Surface magnets on a servo rotor need a core under them, 31 mm long and built from one kind of layer.

- Magnets: eight round the core in each of two rows, flat underneath, with a 0.3 mm chamfer along both lower edges, 14 mm wide, 3.5 mm thick in the middle, 44 mm across outside. They must not slip sideways while the glue sets.
- To cancel cogging, the second row is turned by 7.5° against the first.
- Shaft: 22 mm, with a knurl pressed into the core. Peak torque 4 N m.
- Two 3 mm spring pins, 15 mm from the axis on opposite sides, hold the layers in line.
- Inertia should be low, since the motor starts and stops constantly.
- Top speed 6,000 rpm.
- About 310,000 layers a year.

The stagger could take two dies, but one sheet does both rows. Its eight magnet seats are turned by 3.75° against the line through the pin holes. Half the pack is laid on its back, which turns the seats to 3.75° the other way: 7.5° in all, with the pins still in line.

Seats lie 37 mm apart across the flats, so a 3.5 mm magnet reaches 44 mm. Between neighbouring seats stands a ridge 0.9 mm high. It leaves each magnet 0.1 mm of play, and its corners are rounded to 0.25 mm.

A 4 mm hole under the middle of each pole, where little flux runs, takes 24 g and about 0.05 kg cm² out of the core.

The material is M400-50A, 0.5 mm thick. Bore and seats are cut at one stroke of the die, so the magnets run true to the shaft.

The part in CadQuery (millimetres):

```python
"""Rotor lamination."""

import math
import cadquery as cq

SHEET = 0.5
POLES = 8
CORE_AF, CORE_BORE = 37, 22
MAGNET_W = 14
MAGNET_PLAY, POLE_RIB_H, POLE_RIB_R = 0.1, 0.9, 0.25  # each magnet lies between two ribs of the core
LIGHTENING_D, LIGHTENING_R = 4, 15  # under the middle of each pole, where little flux runs
STAGGER = 7.5
POLE_ANGLES = [STAGGER / 2 + (k + 0.5) * 360 / POLES for k in range(POLES)]
ROTOR_PIN_D = 3
ROTOR_PIN_R = 15
ROTOR_PIN_PLACES = [(ROTOR_PIN_R, 0), (-ROTOR_PIN_R, 0)]


def polar(radius, angle):
    return radius * math.cos(math.radians(angle)), radius * math.sin(math.radians(angle))


def turned(point, angle):
    (x, y), (c, s) = point, polar(1, angle)
    return x * c - y * s, x * s + y * c


def core_corners():
    """Eight seats between ribs, turned by half the stagger against the pin holes, so that a pack laid on its back is staggered."""
    seat, rib, side = CORE_AF / 2, CORE_AF / 2 + POLE_RIB_H, (MAGNET_W + MAGNET_PLAY) / 2
    return [turned(corner, angle) for angle in POLE_ANGLES for corner in ((rib, -side), (seat, -side), (seat, side), (rib, side))]


LIGHTENING_PLACES = [polar(LIGHTENING_R, angle) for angle in POLE_ANGLES]

core = (
    cq.Workplane("XY")
    .polyline(core_corners())
    .close()
    .extrude(SHEET / 2, both=True)
    .edges("|Z")
    .fillet(POLE_RIB_R)
)

holes = (
    cq.Workplane("XY")
    .circle(CORE_BORE / 2)
    .pushPoints(ROTOR_PIN_PLACES)
    .circle(ROTOR_PIN_D / 2)
    .pushPoints(LIGHTENING_PLACES)
    .circle(LIGHTENING_D / 2)
    .extrude(SHEET, both=True)
)

lamination = core.cut(holes)

result = lamination
```
